- Holds a cylindrical pressure housing in its plastic saddle inside an underwater vehicle. Two straps share a housing.
- Datum: the housing's axis. The aluminium tube has a groove 227 mm in diameter and 24.5 mm wide; outside the groove it is 230 mm.
- The saddle holds the half of the tube below the axis. Its two flat horns lie 8 mm below the axis and are 24 mm wide, with an M6 thread 126 mm to each side.
- The heaviest housing weighs 38 kg with the floats fixed to it. It is mounted upside down, with the saddle on top, and hangs from its straps in air. The strap nearer the end float carries 21 kg of it. Allow for a 2 g snatch on the crane: about 410 N on that strap.
- The hull's inside is a circle of 147 mm radius, centred 24 mm below the tube's axis.
- Sea water; the tube must not corrode at the contact.
- 16 a year.

The strap has to be thin, strong and harmless to aluminium. I make it from 1.5 mm 316 sheet, laser-cut, with the hoop rolled and the tabs folded. At 1.5 mm it fills the groove flush with the tube, and its 24 mm width keeps the housing from sliding lengthwise. Black paint insulates the stainless steel from the tube.

The hoop runs half round and then straight down to two tabs, each with a 6.6 mm hole. The tabs stop 0.5 mm short of the horns, so the screws draw the hoop tight before the tabs can seat.

In a snatch each leg of the more heavily loaded strap carries 205 N. From leg to screw head is about 6.8 mm, so the tab bends with 205 × 6.8 / 9 mm³ = 155 MPa, below the 205 MPa yield of 316. Tightening bends it harder. With a plastic section modulus of 13.5 mm³ the tab gives way at 205 × 13.5 / 6.8 = 407 N in the leg, so a screw that draws it down the whole 0.5 mm leaves it bent by about 4°. 316 bears that, and the leg still holds twice the snatch. The bends have a 2 mm inside radius.

CAD program (build123d, mm):

```python
"""Housing strap. x runs across and y up, away from the saddle. The origin is the hull's centre, 24 mm below the housing's axis; z = 0 is one edge of the strap."""

import math
from build123d import *

CAN_R = 115
CAN_OFFSET = 24
SADDLE_T = 24
SEAT_R = CAN_R - 1.5
BAND_T = 1.5
BAND_R = 2
BAND_TAB_Z = CAN_OFFSET - 7.5
BAND_SCREW_Y = 126
BAND_END = 137
DOWN = (Align.CENTER, Align.CENTER, Align.MAX)
CLEAR = {3: 3.4, 4: 4.5, 5: 5.5, 6: 6.6, 8: 9}


def facing(point, way):
    """A place whose z points along way."""
    return Plane(point, z_dir=way).location


def drilled(d, depth):
    Cylinder(d / 2, depth, align=DOWN, mode=Mode.SUBTRACT)


with BuildPart() as strap:
    for r, tab, bend, mode in ((SEAT_R + BAND_T, BAND_TAB_Z + BAND_T, BAND_R, Mode.ADD), (SEAT_R, BAND_TAB_Z, BAND_R + BAND_T, Mode.SUBTRACT)):
        with BuildSketch() as face:
            with BuildLine():
                ThreePointArc((r, CAN_OFFSET), (0, CAN_OFFSET + r), (-r, CAN_OFFSET))
                Polyline((-r, CAN_OFFSET), (-r, tab), (-BAND_END, tab), (-BAND_END, 0), (BAND_END, 0), (BAND_END, tab), (r, tab), (r, CAN_OFFSET))
            make_face()
            fillet([v for v in face.vertices() if math.dist((abs(v.X), v.Y), (r, tab)) < 0.1], bend)
        extrude(amount=SADDLE_T, dir=(0, 0, 1), mode=mode)
    with Locations(*[facing((s * BAND_SCREW_Y, BAND_TAB_Z + BAND_T, SADDLE_T / 2), (0, 1, 0)) for s in (-1, 1)]):
        drilled(CLEAR[6], BAND_T)

result = strap.part
```
